A refrigerant hand valve needs a screwed closure that guides its stem and holds up to 25 bar. Heights count outward from the valve block's face. The block has an M16 × 1 thread to −12 mm, and a 16.8 mm gland to −3.6 mm for a 14 × 1.5 O-ring. A sheet wall with a 28 mm hole lies on the face. The steel stem has an M8 × 1 thread, and below it a 9.92 mm head with an O-ring, 7.5 × 1.5, in a 7.6 mm groove centred at −5.5 when shut. The head's shoulder is then at −1; it must stop after 2 mm of lift. The knob's hub starts at 18 mm. The valve is turned by hand at about 1 N·m, in an oily workshop. Each cart has two, so 4,000 are needed a year.

Thread, seal bore and stop must share one axis, so this is a turned part. Free-cutting brass C360 suits it: it runs well on a steel stem, and hexagon bar gives the spanner flats for nothing.

The 22.2 mm hexagon passes through the wall's hole and seats on the block. Below it a 16.65 mm pilot closes the gland behind the O-ring. The 14.4 mm neck squeezes the 1.5 mm cord to 1.2 mm.

Inside, a 10 mm bore runs from −10 to +1 mm. The stem's ring stays in it through the whole lift, and a flared mouth lets the ring enter uncut. The bore's end is the stop, 2 mm above the shut shoulder. The M8 × 1 thread runs on to 14 mm, clear of the knob's hub.

Tightening to 25 N·m pulls about 7.8 kN through the neck's 84 mm², or 93 MPa. Pressure adds only 0.55 kN.

The model, in CadQuery:

```python
"""Bonnet. Its hexagon passes through the hole in the sheet wall and is pulled home on the block, at 25 N m with thread locker. Its pilot shuts the gland behind the O-ring."""

import math

import cadquery as cq

M16F = (16, 1)
M8F = (8, 1)
RUN_OUT = 2
GLAND_D = 16.8
NECK_D = 14.4
BONNET_FLATS, BONNET_HEX, BONNET_D, BONNET_TOP, BONNET_COLLAR, BONNET_END, BONNET_BORE, BACK_SEAT = 22.225, 6, 14, 14, -1.4, -10, 10, 1
BONNET_PILOT = GLAND_D - 0.15


def hexagon(flats, z0, z1):
    return cq.Workplane("XY", origin=(0, 0, z0)).polygon(6, flats / math.cos(math.pi / 6)).extrude(z1 - z0)


def turned(points):
    """A body of revolution about z through corners (r, z)."""
    return cq.Workplane("XZ").polyline(points).close().revolve(360, (0, 0, 0), (0, 1, 0))


r, neck, flat, top, bore, relief = M16F[0] / 2, NECK_D / 2, BONNET_FLATS / 2, BONNET_D / 2, BONNET_BORE / 2, BONNET_COLLAR - RUN_OUT
bonnet = (
    turned([(0, BACK_SEAT), (bore, BACK_SEAT), (bore, BONNET_END + 1), (bore + 0.5, BONNET_END), (neck, BONNET_END), (r, BONNET_END + r - neck),
            (r, relief), (neck, relief), (neck, BONNET_COLLAR), (BONNET_PILOT / 2, BONNET_COLLAR), (BONNET_PILOT / 2, 0), (flat + 2, 0),
            (flat + 2, BONNET_HEX - 1.2), (flat - 0.2, BONNET_HEX), (top, BONNET_HEX), (top, BONNET_TOP - 0.5), (top - 0.5, BONNET_TOP), (0, BONNET_TOP)])
    .intersect(hexagon(BONNET_FLATS, BONNET_END, BONNET_TOP))
    .cut(cq.Workplane("XY").circle(M8F[0] / 2).extrude(BONNET_TOP))
)

result = bonnet
```
